We need a weather cover for the top of an outdoor drone, 60 a year, with no costly tooling. It comes off for every battery change.

Datum: centre of the seam, x left, y aft, z up, in mm. The hull's edge is an octagon: sides at 154, four corner faces at 202 (60°, 120°, 240°, 300°), ends at 198. On each side and corner face a boss 52 wide stands 42 proud. The cover's edge sits on a foam gasket there.

Six 4 mm quarter-turn studs go into 12 mm posts, 31 outside those faces. Side posts end 14.5 above the seam and fall 16° outward; corner posts end 13.4 above it and fall 5.5° outward and 10.5° toward the nearer end.

Clear these: antennas 48 across at (±124, -48), 50 high, their top edges rounded by 6; packs over x ±90.5, y -118 to 100, 36 high; two posts 8 square at (±70, -122.5), 41.5 high.

ASA stands sunlight, and at 60 a year a forming tool is affordable where an injection mould isn't. A 2 mm sheet is drawn into a hollow tool, so the outside takes the tool's crisp edges. The wall comes out at about 1.4 mm. The sides have 1 degree of draft to release, and the edges are rounded by 2.5 mm so that the sheet doesn't thin to nothing.

The tallest things inside are the antennas, ahead of centre, so the roof peaks at 61.5 mm at y = -36 and falls in flat facets to about 21 mm at both ends. That leaves about 4 mm over the antennas and 2 mm over the packs' rear edge.

Six lugs grow from the same sheet and cover the bosses. Their tops lie parallel to the posts, 0.2 mm above them, so the posts stop the studs from crushing the lugs. The 4.2 mm stud holes are drilled square to each lug in a jig after trimming.

CAD program (FreeCAD, mm):

```python
"""Canopy. z = 0 is the floor that the drone stands on, 426 below the brief's datum; x and y are the brief's."""

import math
import FreeCAD as App
import Part
from FreeCAD import Vector

ARMS = (0, 60, 120, 180, 240, 300)
SIDE, CORNER, NOSE = 154, 202, 198  # centre to the side, corner and end faces
SEAM_Z = 426
BOSS_W = 52
BOSS_L = 42
ROOF = [(-NOSE, 21), (-144, 41.5), (-36, 61.5), (144, 32), (NOSE, 21.5)]
CANOPY_WALL = 1.4
CANOPY_DRAFT, CANOPY_EDGE, LUG_BLEND = 1, 2.5, (1.5, 3.5)
LUG_SCREW_U = 31
LUG_HOLE = 4.2
SIDE_LUG, CORNER_LUG = (16, 16, 0), (15, 5.5, 10.5)  # height at the stud, fall outward, fall toward the end face

X, Y, Z = Vector(1, 0, 0), Vector(0, 1, 0), Vector(0, 0, 1)


def pos(x, y, z):
    return App.Placement(Vector(x, y, z), App.Rotation())


def root(az):
    """On the hull's face, at floor level, with x outward."""
    return App.Placement(Vector(), App.Rotation(Z, az)) * pos(SIDE if az % 180 == 0 else CORNER, 0, 0)


def lug_top(az):
    """On the canopy's outside at a lug's stud, with z square to the lug."""
    height, outward, sideways = SIDE_LUG if az % 180 == 0 else CORNER_LUG
    tilt = App.Rotation(X, -sideways if az % 180 == 60 else sideways) * App.Rotation(Y, outward)
    return root(az) * App.Placement(Vector(LUG_SCREW_U, 0, SEAM_Z + height), tilt)


def polar(radius, *angles):
    return [(radius * math.cos(math.radians(a)), radius * math.sin(math.radians(a))) for a in angles]


def octagon(inset=0):
    side, corner, nose = SIDE - inset, CORNER - inset, NOSE - inset
    c, s = polar(1, ARMS[1])[0]
    a, b = (side, (corner - side * c) / s), ((corner - nose * s) / c, nose)
    half = [(a[0], -a[1]), a, b, (-b[0], b[1])]
    return half + [(-x, -y) for x, y in half]


def boss(inset=0):
    """A lug's outline from its root, running 20 into the hull."""
    x0, x1, y = inset - 20, BOSS_L - inset, BOSS_W / 2 - inset
    return [(x0, -y), (x1, -y), (x1, y), (x0, y)]


def drafted(outline, inset, z, height):
    """A solid that stands on an outline at z and draws in with the draft."""
    top_inset = inset + height * math.tan(math.radians(CANOPY_DRAFT))
    low = [Vector(x, y, z) for x, y in outline(inset)]
    high = [Vector(x, y, z + height) for x, y in outline(top_inset)]
    loops = [low, high]
    for i in range(len(low)):
        loops.append([low[i - 1], low[i], high[i], high[i - 1]])
    faces = [Part.Face(Part.makePolygon(loop + loop[:1])) for loop in loops]
    return Part.Solid(Part.Shell(faces))


def above(place):
    """All the space on the +z side of a placement."""
    return Part.makeBox(1000, 1000, 1000, Vector(-500, -500, 0)).transformed(place.toMatrix())


def rounded(core):
    """A sharp core grown by the edge radius."""
    grown = core.Solids[0].makeOffsetShape(CANOPY_EDGE, 1e-4, True, False, 0, 0)
    return Part.Solid(grown.Shells[0])


def canopy_form(inset):
    """The canopy as a solid, inset from its outside, running on below the seam. Dome and lugs are sharp cores, offset to round their edges."""
    below, high = 16, max(h for _, h in ROOF)
    core = inset + CANOPY_EDGE - below * math.tan(math.radians(CANOPY_DRAFT))
    skirt = above(pos(0, 0, SEAM_Z - below / 2))
    sink = pos(0, 0, -inset - CANOPY_EDGE)

    dome = drafted(octagon, core, SEAM_Z - below, below + high)
    for (y0, h0), (y1, h1) in zip(ROOF, ROOF[1:]):
        slope = App.Rotation(Z, Vector(0, h0 - h1, y1 - y0))
        dome = dome.cut(above(App.Placement(Vector(0, y0, SEAM_Z + h0), slope) * sink))
    form = rounded(dome).common(skirt)

    for az in ARMS:
        lug = drafted(boss, core, SEAM_Z - below, high).transformed(root(az).toMatrix())
        lug = lug.cut(above(lug_top(az) * sink))
        form = form.fuse(rounded(lug).common(skirt)).removeSplitter()

        # the edges where the lug meets the hull's face
        to_root = root(az).inverse()
        seam = []
        for e in form.Edges:
            ends = [to_root.multVec(v.Point) for v in e.Vertexes]
            on_face = all(abs(p.x + inset) < 1 and abs(p.y) < BOSS_W / 2 + 1 for p in ends)
            if on_face and e.CenterOfMass.z > SEAM_Z - below / 4:
                seam.append(e)
        form = form.makeFillet(LUG_BLEND[inset > 0], seam)
    return form


canopy = canopy_form(0).cut(canopy_form(CANOPY_WALL))
canopy = canopy.common(above(pos(0, 0, SEAM_Z)))
for az in ARMS:
    hole = Part.makeCylinder(LUG_HOLE / 2, 4 * CANOPY_WALL, Vector(0, 0, -2 * CANOPY_WALL))
    canopy = canopy.cut(hole.transformed(lug_top(az).toMatrix()))

result = canopy
Part.show(result)
```
